- Sliding cross pin that locks a folding drone arm. A finger grip goes on each end.
- It runs in 4.1 mm slots in two side walls whose outer faces are 24.5 mm apart. Travel is 12.7 mm.
- Datum: the pin's middle. The arm's two prongs bear on it from 5.1 to 7.6 mm either side, with 40 N in total across the pin.
- Two springs, 3.9 mm in diameter, push on it at ±2.5 mm. Their seat must lie 1.4 mm from the pin's axis.
- A 2.02 mm steel guide rod must be held firmly in the pin at each spring.
- The grips must not rub on the side walls.
- It works in damp air and grit, against anodised aluminium. 2,000 a year.

The pin must fit its slots closely, and 4 mm cold-drawn bar already has the right diameter. So the blank is sawn from 303 stainless, and its outside needs no turning. The steel also resists damp.

It is 24.9 mm long. Each end stands 0.2 mm outside the side walls, so a grip screwed against it clears the wall. A blind M2.5 thread in each end takes the grip's screw.

The spring seat is a flat milled 1.4 mm from the axis. It is 10 mm wide and ends 5 mm from the middle, just short of the prongs at 5.1 mm. The pin stays fully round where the arm bears on it.

Two 2.0 mm cross holes, 5 mm apart, take the 2.02 mm rods as a press fit, with no extra fastener. The ends are chamfered 0.2 mm to enter the slots.

CAD program (OpenSCAD, mm):

```openscad
// Latch pin.

$fn = 96;
eps = 0.01;

SCREW_D = 2.5;
TAP_DRILL = 2.05;
// blind threads
TAP_DEPTH = 5.5;
DRILL_DEPTH = 6.5;
DRILL_POINT = 118;
PIN_D = 4;
CHEEK_T = 4.5;
CHEEK_PITCH = 20;
CHEEK_OUT = (CHEEK_PITCH + CHEEK_T) / 2;
END_PLAY = 0.2;
LATCH_EDGE = 0.2;
LATCH_L = 2 * (CHEEK_OUT + END_PLAY);
// the one flat that seats both springs
SEAT_W = 10;
SEAT_UP = 1.4;
ROD_D = 2;
ROD_PITCH = 5;
SIDES = [1, -1];

// The room of a blind M2.5 hole that goes down from z = 0.
module blind_thread() {
    point = TAP_DRILL / 2 / tan(DRILL_POINT / 2);
    rotate_extrude()
        polygon([
            [0, eps],
            [0, -DRILL_DEPTH - point],
            [TAP_DRILL / 2, -DRILL_DEPTH],
            [TAP_DRILL / 2, -TAP_DEPTH],
            [SCREW_D / 2, -TAP_DEPTH],
            [SCREW_D / 2, eps]
        ]);
}

module chamfered_rod(d, l, edge) {
    hull() {
        cylinder(d = d, h = l - 2 * edge, center = true);
        cylinder(d = d - 2 * edge, h = l, center = true);
    }
}

module pin() {
    difference() {
        rotate([0, 90, 0])
            chamfered_rod(PIN_D, LATCH_L, LATCH_EDGE);

        for (side = SIDES)
            translate([side * LATCH_L / 2, 0, 0])
                rotate([0, side * 90, 0])
                    blind_thread();

        translate([-SEAT_W / 2, -PIN_D / 2, SEAT_UP])
            cube([SEAT_W, PIN_D, PIN_D]);

        for (side = SIDES)
            translate([side * ROD_PITCH / 2, 0, 0])
                cylinder(d = ROD_D, h = PIN_D + 2 * eps, center = true);
    }
}

pin();
```
